This cover closes the tray side of a delivery robot's spine. Heights are from the floor, y is forward from the drive axle, x from the middle.

- It slides on from behind over six fixed arms, 15 mm square, at x ±125 and heights 522.5, 739.5 and 956.5. Rubber collars on its rear face, 26 mm square, close its openings round them.
- Frame tabs with 5.5 mm holes stand at x ±163, heights 388, 690 and 1007; their rear faces are at y = 179. Screws come from the front.
- It meets the front cover at y = 198, 386 wide, and ends 0.5 mm above the base, whose top is at 328. Above 1005 the seam with the front cover curves back, to about y = 130 under the robot's head.
- The trays' edges begin at y = 159.
- Dark windows of 272 x 25 x 2 lie flush at heights 567, 784 and 1001; a fourth, at 350, lies in the same plane, sunk in the cover's curved foot. Behind each, a 304 x 22 board at y = 167 looks 11° upward, with screws at x ±146 and five optical rangers 60 apart. Light must not leak from emitter to receiver inside.
- 1,500 a year, wiped daily.

Everything here points backward or forward, so one ABS moulding with a straight pull along y can carry nearly all of it. The wall is 3 mm, and the flat rear face lies at y = 160, just clear of the trays.

Square openings of 19 mm let the cover pass the arms with 2 mm to spare on each side. Six bosses, 8.4 mm across with 3.3 mm pilots, reach to the frame's tabs.

Each window on the flat face lies in a recess 2 mm deep. That would leave 1 mm of wall, so a housing behind thickens it to 2 mm. Below 385 the cover sweeps back to y = 136, so the lowest window's recess is deeper: about 4 mm at its upper edge and 18 mm at its lower. The housing's pads end in a plane tilted by 11°, which aims the boards without brackets. Every ranger looks through two 3 x 4 mm eyes with a 1 mm web between, to keep stray light out of the receiver. The board screws are slanted too, so their pilots are drilled after moulding. Tongues at the sides line up the seam with the front cover.

The part in CadQuery (millimetres):

```python
"""Spine back."""

import math
import cadquery as cq

wall = 3
draft = 1
boss_d, boss_pilot = 8.4, 3.3  # for ST4.2 screws
seam_gap = 0.5
tongue_h = 2.5
surround_top = 328
tray_pitch = 217
tray_levels = [549 + tray_pitch * i for i in range(3)]  # the top of the rim
tray_ribs = 19
tray_arm = 15
tray_arm_z = -tray_ribs - tray_arm / 2
tube = 30
frame_x = 125
frame_y = 186
frame_front = frame_y + tube / 2
tie_levels = (388, 690, 1007)
tie_crank = 22
cover_screw_x = 163
spine_z = surround_top + seam_gap
spine_half, spine_back, spine_seam = 193, 160, 198
back_corner = 38
cove_rows = [(331, 136), (340, 147), (351, 154), (366, 158.5), (385, spine_back)]  # z, back y
collar_rows = [  # z, half width, back y, seam y
    (1005, spine_half, spine_back, spine_seam), (1031, spine_half, 159, 197), (1055, 192.5, 154, 189), (1077, 191, 147, 174),
    (1096, 187, 139, 158), (1111, 179, 132, 145), (1121, 166, 127, 136), (1128, 146, 123, 130)]
roof = [(100, 1123), (132, 1126), (138, 1125), (240, 1054)]  # y, z: the spine's top, under the head
saddle_y, saddle_z, saddle_r = 137, 1117, 1100  # its edge dips in the middle
strip_size, strip_t = (272, 25), 2
strip_levels = [tray_levels[0] + 18 + tray_pitch * i for i in range(-1, 3)]
sensor_size, sensor_holes, sensor_y, sensor_plug_x = (304, 22), [(-146, 0), (146, 0)], 167, 90
ranger_xs, ranger_h, ranger_eye, ranger_web = (-120, -60, 0, 60, 120), 1.8, (3, 4), 1  # a web parts each ranger's emitter from its receiver
sensor_tilt, eye_rise, sensor_pilot = 11, 0.8, (2.3, 5.4)  # the boards look up, so that their 27 degree cones pass over mat and rim and under the next tray
sensor_way = (0, -math.cos(math.radians(sensor_tilt)), math.sin(math.radians(sensor_tilt)))
housing_t = 2  # behind each window
spine_tongue = (189.8, 191.1, 660, 670)  # inner and outer x, length and middle height
pinholes = [(x, z) for x in (-183, 183) for z in (605, 822)]
sprue_hole = 6  # the cover fills from two sprues on its middle line, behind trays; they are drilled out
back_sprues = [(0, spine_back, z + tray_arm_z) for z in tray_levels[::2]]
FORE = (0, 1, 0)
AFT = (0, -1, 0)


def facing(at, way):
    """A plane through a point, with its x across the robot."""
    return cq.Plane(at, (1, 0, 0), way)


def placed(shape, points):
    """Copies of a shape, one at each point."""
    return cq.Workplane(obj=cq.Compound.makeCompound([shape.translate(cq.Vector(*at)) for at in points]))


def pocket(points, way, size, r, depth, taper=draft):
    """Rounded blocks that have their size at the points and grow along a way."""
    width, height = size
    outline = cq.Sketch().rect(width, height).vertices().fillet(r)
    base = cq.Workplane(facing((0, 0, 0), way))
    if taper:
        grow = depth * math.tan(math.radians(taper))
        end = cq.Sketch().rect(width + 2 * grow, height + 2 * grow).vertices().fillet(r + grow)
        block = base.placeSketch(outline, end.moved(cq.Location(cq.Vector(0, 0, depth)))).loft(ruled=True)
    else:
        block = base.placeSketch(outline).extrude(depth)
    return placed(block.val(), points)


def peg(points, way, d, length, taper=draft):
    """Round pins that have their diameter at the points and grow along a way."""
    origin, way = cq.Vector(0, 0, 0), cq.Vector(*way)
    if taper:
        pin = cq.Solid.makeCone(d / 2, d / 2 + length * math.tan(math.radians(taper)), length, origin, way)
    else:
        pin = cq.Solid.makeCylinder(d / 2, length, origin, way)
    return placed(pin, points)


def boss(tips, way, length):
    """Screw bosses from their free ends to the wall, cored all the way."""
    return peg(tips, way, boss_d, length, 0.6).cut(peg(tips, way, boss_pilot, length, -0.5))


def inward(curve, by):
    """A row of points moved square to their curve, to its left."""
    out = []
    for k, (a, b) in enumerate(curve):
        (a0, b0), (a1, b1) = curve[max(k - 1, 0)], curve[min(k + 1, len(curve) - 1)]
        step = math.hypot(a1 - a0, b1 - b0)
        out.append((a - by * (b1 - b0) / step, b + by * (a1 - a0) / step))
    return out


def spine_section(z, half, far, seam, corner):
    """The outline of the spine's back half, from its flat face to a little past the seam."""
    rim = seam + 2
    flat = half - corner
    bend = flat + 0.55 * (half - flat)
    middle = (rim + far) / 2
    return (
        cq.Workplane("XY", origin=(0, 0, z))
        .bezier([(-half, rim), (-half + 0.3, middle), (-bend, far), (-flat, far)])
        .lineTo(flat, far)
        .bezier([(flat, far), (bend, far), (half - 0.3, middle), (half, rim)])
        .close()
        .val()
    )


def spine_body(under=0):
    def section(z, half, back, seam):
        return spine_section(z, half, back, seam + under / 3, min(back_corner - under, seam + 4 - back))

    edge = inward([(half, z) for z, half, _, _ in collar_rows], under)
    collar = [section(z, half, row[2] + under * (1 + 0.1 * k), row[3] + under * 0.1 * k) for k, ((half, z), row) in enumerate(zip(edge, collar_rows))]
    cove = inward(cove_rows, under)[:-1] + [(cove_rows[-1][0], spine_back + under)]
    levels = [section(z, spine_half - under, y, spine_seam) for z, y in cove]
    bottom = spine_z - (4 if under else 0)
    profile = (
        cq.Workplane("YZ")
        .polyline([(roof[0][0], bottom), (roof[-1][0], bottom), *inward(roof[::-1], under)])
        .close()
        .extrude(spine_half + 10, both=True)
    )
    centre = saddle_z + saddle_r
    saddle = (  # with draft both ways from the seam
        cq.Workplane("YZ")
        .polyline([(saddle_y + y, centre + r) for y, r in ((-50, 0), (50, 0), (50, saddle_r + under + 0.6), (0, saddle_r + under), (-50, saddle_r + under + 0.6))])
        .close()
        .revolve(360, (0, centre), (1, centre))
    )
    return (
        cq.Workplane(obj=cq.Solid.makeLoft(collar[:4]))
        .union(cq.Solid.makeLoft(collar[3:]))
        .union(cq.Solid.extrudeLinear(collar[0], [], cq.Vector(0, 0, cove[-1][0] - collar_rows[0][0])))
        .union(cq.Solid.makeLoft(levels))
        .union(cq.Solid.extrudeLinear(levels[0], [], cq.Vector(0, 0, -20)))
        .intersect(profile)
        .cut(saddle)
    )


def spine_beyond():
    """All that lies across the seam from the back cover."""
    seam = [(y - seam_gap / 2, z) for z, _, _, y in collar_rows]
    return (
        cq.Workplane("YZ")
        .spline(seam, tangents=[(0, 1), (-0.7, 0.7)])
        .lineTo(seam[-1][0], 1250)
        .lineTo(400, 1250)
        .lineTo(400, 200)
        .lineTo(seam[0][0], 200)
        .close()
        .extrude(300, both=True)
    )


def strip_recesses():
    return pocket([(0, spine_back + strip_t, z) for z in strip_levels], AFT, (strip_size[0] + 0.6, strip_size[1] + 0.6), 4.3, 30)


def spine_tongues():
    """A tongue on each side of the seam, with sloping ends."""
    inner, outer, length, middle = spine_tongue
    a, b = inner + 0.05, outer - 0.3
    tongue = (
        cq.Workplane(facing((0, spine_seam, middle), FORE))
        .workplane(offset=-seam_gap / 2)
        .moveTo((inner + outer) / 2, 0)
        .rect(outer - inner, length)
        .workplane(offset=tongue_h + seam_gap / 2)
        .moveTo((a + b) / 2, 0)
        .rect(b - a, length - 2 * 4)
        .loft(ruled=True)
    )
    return tongue.union(tongue.mirror("YZ"))


def seated(pegs, lift=0):
    """Pegs on the cover's inside, cut off along the sensor boards' faces or "lift" ahead of them."""
    for z in strip_levels:
        pegs = pegs.cut(
            cq.Workplane(facing((0, sensor_y, z), sensor_way))
            .workplane(offset=lift)
            .rect(2 * spine_half, 2 * sensor_size[1])
            .extrude(-10)
        )
    return pegs


def spine_back_moulding():
    seat, long = spine_back + strip_t, sensor_y + 3
    # a housing behind each window
    housings = pocket([(0, seat + housing_t, z) for z in strip_levels], AFT, (strip_size[0] + 5, strip_size[1] + 5), 6.5, 28)
    bosses = boss([(x, frame_front - tie_crank, z) for x in (-cover_screw_x, cover_screw_x) for z in tie_levels], AFT, 20)
    posts = seated(pocket([(x, long, z + 0.5) for x, _ in sensor_holes for z in strip_levels], AFT, (5.8, 7), 2.8, 27, 0.6))  # oval, for slanted screws
    inside = housings.union(bosses).union(posts).intersect(spine_body(wall / 2))
    shell = spine_body().cut(spine_body(wall)).cut(spine_beyond())
    body = inside.union(shell).cut(strip_recesses())

    rangers = [(x, z + eye_rise) for x in ranger_xs for z in strip_levels]  # each looks out through two eyes
    body = body.union(seated(pocket([(x, long, z) for x, z in rangers], AFT, (12, 8), 2, long - seat - 1, 0), ranger_h))
    eyes = [(x + side * (ranger_eye[0] + ranger_web) / 2, long, z) for x, z in rangers for side in (-1, 1)]
    body = body.cut(pocket(eyes, AFT, ranger_eye, 0.5, long - seat, 0))
    body = body.union(seated(peg([(sensor_plug_x, long, z + dz) for z in strip_levels for dz in (-7, 7)], AFT, 3, long - seat - 1)))  # they back the board's socket
    body = body.union(spine_tongues())
    # the tray arms pass here
    arms = [(x, spine_back - 1, z + tray_arm_z) for z in tray_levels for x in (-frame_x, frame_x)]
    body = body.cut(pocket(arms, FORE, (tray_arm + 4, tray_arm + 4), 2, wall + 2, 0))
    return body.cut(peg([(x, spine_back - 1, z) for x, z in pinholes], FORE, 3, 28, 0))


sensor_pilots = [(x, sensor_y, z) for z in strip_levels for x, _ in sensor_holes]

result = (
    spine_back_moulding()
    .cut(peg(sensor_pilots, sensor_way, *sensor_pilot, 0))
    .cut(peg(back_sprues, FORE, sprue_hole, wall, 0))
)
```
